On a hand-lever sheet metal shear, this part ends the blade arm's downward swing and sets how far the blade tips overlap, 2.5 mm. It works in an M16 thread through a 20 mm steel plate, with a locking nut 14.8 mm high behind; the shut arm's finger stands 30 mm in front of the plate, and this space must hold the part's front, a glued-on polyurethane pad of 49 × 10 mm and some room for setting. The contact lies 200 mm below the pivot and the blade tip 1353 mm out, so 700 N on a grip at 2223 mm presses with 700 × 2223 / 200 = 7.8 kN, while the blow after a full cut is estimated at 18 kN, still to be tested; 200 are needed a year, for workshop use.

The stop has to carry 7.8 kN along its thread and still be set finely. It is turned in one piece from C45: a disc of 50 × 12 mm on an M16 stem 45 mm long.

- The disc backs the whole pad, which then sees 7.8 kN / 1886 mm² = 4.1 MPa.
- The weakest section is the 13 mm thread relief behind the disc. It carries 7.8 kN / 133 mm² = 59 MPa, or about 136 MPa under the estimated blow.
- Pad and disc take 22 of the 30 mm, which leaves 8 mm behind the disc for setting. Gap, plate and nut need 42.8 mm of stem, so the thread ends 2 mm beyond the nut.
- One turn moves the stop 2 mm but the blade tip 2 × 1353 / 200 = 13.5 mm. Changing the overlap by 1 mm therefore takes about 27° of turn, with a tommy bar in the 6 mm hole across the disc.

The model, in CadQuery:

```python
"""Stop screw. Origin: the face that carries the pad. It is turned with a tommy bar."""

import cadquery as cq

RELIEF_D, RELIEF_W = 13, 4  # DIN 76 thread relief: diameter, width
LEAD_IN = 0.5
STOP_D = 50
STOP_DISC_T = 12
STOP_THREAD_D = 16
STOP_THREAD_L = 45
TOMMY_D = 6

# The disc, then the thread relief and the thread
body = (
    cq.Workplane("XY")
    .circle(STOP_D / 2)
    .extrude(STOP_DISC_T)
    .faces("<Z")
    .chamfer(LEAD_IN)
    .faces(">Z")
    .workplane()
    .circle(RELIEF_D / 2)
    .extrude(RELIEF_W)
    .faces(">Z")
    .workplane()
    .circle(STOP_THREAD_D / 2)
    .extrude(STOP_THREAD_L - RELIEF_W)
    .faces(">Z")
    .chamfer(1.5)
)

# The tommy bar's hole, across the disc
tommy_hole = (
    cq.Workplane("YZ", origin=(0, 0, STOP_DISC_T / 2))
    .circle(TOMMY_D / 2)
    .extrude(STOP_D / 2, both=True)
)

result = body.cut(tommy_hole)
```
